The last gear of a micro servo turns the control arm and the angle sensor. Heights are from its underside.

- Driver: 12 teeth, module 0.2, 20°, shifted out 0.35 modules, 4.2 mm away, from -0.2 to 1.75.
- Upper bush: bore 3.30, from 3.45 to 4.85; its lower face holds the gear down.
- Below: a loose gear, 2.0 high, then a bush down to -4.35, both with 1.21 bores. The loose gear's bore is countersunk at its top, 90° and 1.51 across.
- Sensor: from -4.4 to -7.0, turned by a 1.2 mm D-shaft, 0.9 across its flat.
- Arm: underside at 5.0, held by an M2 screw, refittable in steps under 20°.
- Stops: two blocks, from radius 2.3 to 3.1, above 2.05. Each is 30° wide, centred 95° either side of the direction opposite the arm.

Stall is 88 mN m, with 22 N sideways on the lower bush, centred at -2.8. Hobs stop at module 0.3. 30,000 a year.

A joint between gear and shaft would add play and need room, so everything is one piece. It is 16MnCr5, moulded from powder, as our hobs can't cut module 0.2. It is then tapped and case-hardened, with the thread kept soft. Journal, stem and flat are ground in one holding.

The centres give 30 teeth. The 1.8 mm wheel is cored out to a 0.6 mm web. The 3.29 mm journal and 1.2 mm stem run with 0.01 of play. At its root the stem sees 22 N x 2.6 mm / 0.17 mm³ = 340 MPa, so it gets a 0.15 mm fillet.

The stem is 6.1 mm long, and its last 1.75 mm carries the sensor's flat. A collar 4.1 mm across ends 0.15 mm under the upper bush. Its lug, 20° wide and out to radius 2.95, meets the blocks at 70°.

A 20-tooth spline, 3.2 mm across, lets the arm be refitted in steps of 18°. Between its roots and the M2 thread 0.4 mm of steel remains.

The part in FreeCAD (millimetres):

```python
"""Output gear."""

import FreeCAD as App
import Part
from FreeCAD import Vector
from math import acos, asin, cos, hypot, pi, radians, sin, sqrt, tan

DRAFT = 0.5
MODULE, OUTPUT_MODULE, PRESSURE_ANGLE = 0.15, 0.2, 20
SHIFT, BACKLASH = 0.35, 0.01  # pinions are shifted out and wheels in; each is thinned by BACKLASH
ROOT_FILLET = 0.38  # times the module
OUTPUT_TEETH = 30
WEB = {3: 0.4, 4: 0.45, "output": 0.6}  # the thick wheels are cored out from below, between hub and rim
WHEEL_HUB_D, WHEEL_RIM, RECESS_R = 2.2, 0.55, 0.1
RUN = 0.01
DRILL_POINT = 118
LEAD_IN, GEAR_LEAD_IN, WIDE_LEAD_IN = 0.1, 0.15, 0.2  # as large as teeth, pins and thin walls leave room for
LUG_R = 2.95
LUG_ARC = 20
OUTPUT_FACE = 1.8
OUTPUT_L = 7.7
COLLAR_D, COLLAR_L = 4.1, 1.5
STEM_D, STEM_L, STEM_FLAT, STEM_FLAT_L = 1.2, 6.1, 0.9, 1.75  # the flat turns the potentiometer
SPLINE_TEETH, SPLINE_D, SPLINE_MINOR, SPLINE_L, SPLINE_LEAD_IN = 20, 3.2, 2.8, 2.3, 0.15
TAP_DEPTH, TAP_DRILL, TAP_DRILL_DEPTH = 3.3, 1.6, 4.1
BUSH_BORE = 3.3
SCREW_D = 2

ORIGIN, UP = Vector(0, 0, 0), Vector(0, 0, 1)


def profile(points, y=0.0):
    """A polygonal face parallel to the XZ plane."""
    corners = [Vector(x, y, z) for x, z in points]
    return Part.Face(Part.makePolygon(corners + corners[:1]))


def tip_d(module, teeth, shift):
    return module * (teeth + 2 + 2 * shift)


def gear_outline(module, teeth, shift, z=0.0, tip=None, root=None):
    """Involute teeth, the first on +x. Under the base circle the flank runs radially into the root's fillet."""
    alpha = radians(PRESSURE_ANGLE)
    base_r = module * teeth / 2 * cos(alpha)
    tip_r = (tip or tip_d(module, teeth, shift)) / 2
    root_r = (root or module * (teeth - 2.5 + 2 * shift)) / 2
    foot_r = max(base_r, root_r)
    start, end = (sqrt(r**2 - base_r**2) for r in (foot_r, tip_r))
    flank = [hypot(base_r, start + (end - start) * k / 4) for k in range(5)]
    fillet_r = 0 if root else min(ROOT_FILLET * module, (base_r**2 - root_r**2) / (2 * root_r))
    blend_r, blend_angle = sqrt(root_r * (root_r + 2 * fillet_r)), asin(fillet_r / (root_r + fillet_r))

    def point(r, tooth, side, further=0.0):
        roll = acos(min(base_r / r, 1))
        half = (pi / 2 + 2 * shift * tan(alpha) - BACKLASH / module) / teeth + tan(alpha) - alpha - tan(roll) + roll
        angle = 2 * pi * tooth / teeth + side * (half + further)
        return Vector(r * cos(angle), r * sin(angle), 0)

    def side_curves(tooth, side):
        """The points of each line and arc on one side of a tooth, from root to tip."""
        curves = []
        blend = point(blend_r, tooth, side)
        if fillet_r:
            bottom = point(root_r, tooth, side, blend_angle)
            centre = bottom * (1 + fillet_r / root_r)
            inward = ((blend + bottom) * 0.5 - centre).normalize()
            curves.append([bottom, centre + inward * fillet_r, blend])
        if foot_r - blend_r > 1e-6:
            curves.append([blend, point(foot_r, tooth, side)])
        for part in (flank[:3], flank[2:]):
            curves.append([point(r, tooth, side) for r in part])
        return curves

    curves = []
    for tooth in range(teeth):
        curves += side_curves(tooth, -1)
        curves.append([point(tip_r, tooth, side) for side in (-1, 0, 1)])
        curves += [points[::-1] for points in reversed(side_curves(tooth, 1))]
        curves.append([point(root_r, tooth, 1, blend_angle), point(root_r, tooth + 0.5, 0), point(root_r, tooth + 1, -1, blend_angle)])
    edges = [(Part.Arc(*points) if len(points) == 3 else Part.LineSegment(*points)).toShape() for points in curves]
    return Part.Face(Part.Wire(edges)).translated(Vector(0, 0, z))


def tooth_lead_in(tip, z, way, size=LEAD_IN):
    """The ring that chamfers teeth which end at height z and run up (1) or down (-1) from it."""
    section = profile([(tip / 2 - size, z), (tip / 2 + size, z), (tip / 2 + size, z + 2 * size * way)])
    return section.revolve(ORIGIN, UP, 360)


def recess(module, teeth, depth):
    """The drafted ring that cores out a wheel whose underside lies on z = 0."""
    inner, outer, draft = WHEEL_HUB_D / 2, module * (teeth - 2.5 - 2 * SHIFT) / 2 - WHEEL_RIM, depth * tan(radians(DRAFT))
    ring = Part.makeCone(outer, outer - draft, depth).cut(Part.makeCone(inner, inner + draft, depth))
    return ring.makeFillet(RECESS_R, [e for e in ring.Edges if abs(e.CenterOfMass.z - depth) < 1e-3])


# Stem, with a fillet at its root and the flat at its tip
r = STEM_D / 2
outline = Part.makePolygon([Vector(x, 0, z) for x, z in (
    (r + GEAR_LEAD_IN, 0), (STEM_D, 0), (STEM_D, OUTPUT_FACE), (0, OUTPUT_FACE),
    (0, -STEM_L), (r - WIDE_LEAD_IN, -STEM_L), (r, WIDE_LEAD_IN - STEM_L), (r, -GEAR_LEAD_IN),
)])
bend = GEAR_LEAD_IN * (1 - sqrt(0.5))
root_fillet = Part.Arc(Vector(r, 0, -GEAR_LEAD_IN), Vector(r + bend, 0, -bend), Vector(r + GEAR_LEAD_IN, 0, 0)).toShape()
stem = Part.Face(Part.Wire(outline.Edges + [root_fillet])).revolve(ORIGIN, UP, 360)
flat, shoulder = r - STEM_FLAT, STEM_FLAT_L - STEM_L
beside_flat = profile(
    [(-STEM_D, -STEM_L), (flat + LEAD_IN, -STEM_L), (flat, WIDE_LEAD_IN - STEM_L), (flat, shoulder), (-STEM_D, shoulder)],
    y=-STEM_D,
)
stem = stem.cut(beside_flat.extrude(Vector(0, 2 * STEM_D, 0)))

# Wheel, collar, stop lug, journal and spline
wheel = gear_outline(OUTPUT_MODULE, OUTPUT_TEETH, -SHIFT).extrude(Vector(0, 0, OUTPUT_FACE))
wheel = wheel.cut(tooth_lead_in(tip_d(OUTPUT_MODULE, OUTPUT_TEETH, -SHIFT), 0, 1))
collar = Part.makeCylinder(COLLAR_D / 2, OUTPUT_FACE + COLLAR_L)
lug = Part.makeCylinder(LUG_R, COLLAR_L, Vector(0, 0, OUTPUT_FACE), UP, LUG_ARC)
lug = lug.rotated(ORIGIN, UP, 180 - LUG_ARC / 2)
journal = Part.makeCylinder((BUSH_BORE - RUN) / 2, OUTPUT_L - SPLINE_L)
journal = journal.makeChamfer(
    (BUSH_BORE - SPLINE_D) / 3,
    [e for e in journal.Edges if abs(e.CenterOfMass.z - (OUTPUT_L - SPLINE_L)) < 1e-3],
)
spline = gear_outline(MODULE, SPLINE_TEETH, 0, OUTPUT_L - SPLINE_L, tip=SPLINE_D, root=SPLINE_MINOR)
spline = spline.extrude(Vector(0, 0, SPLINE_L))
spline = spline.cut(tooth_lead_in(SPLINE_D, OUTPUT_L, -1, SPLINE_LEAD_IN))
gear = wheel.multiFuse([stem, collar, lug, journal, spline]).removeSplitter()
gear = gear.cut(recess(OUTPUT_MODULE, OUTPUT_TEETH, OUTPUT_FACE - WEB["output"]))

# M2 thread for the horn screw
drill_r = TAP_DRILL / 2
thread = profile([
    (0, OUTPUT_L),
    (SCREW_D / 2, OUTPUT_L),
    (SCREW_D / 2, OUTPUT_L - TAP_DEPTH),
    (drill_r, OUTPUT_L - TAP_DEPTH),
    (drill_r, OUTPUT_L - TAP_DRILL_DEPTH),
    (0, OUTPUT_L - TAP_DRILL_DEPTH - drill_r * tan(radians(90 - DRILL_POINT / 2))),
]).revolve(ORIGIN, UP, 360)
gear = gear.cut(thread)

result = gear
Part.show(result)
```
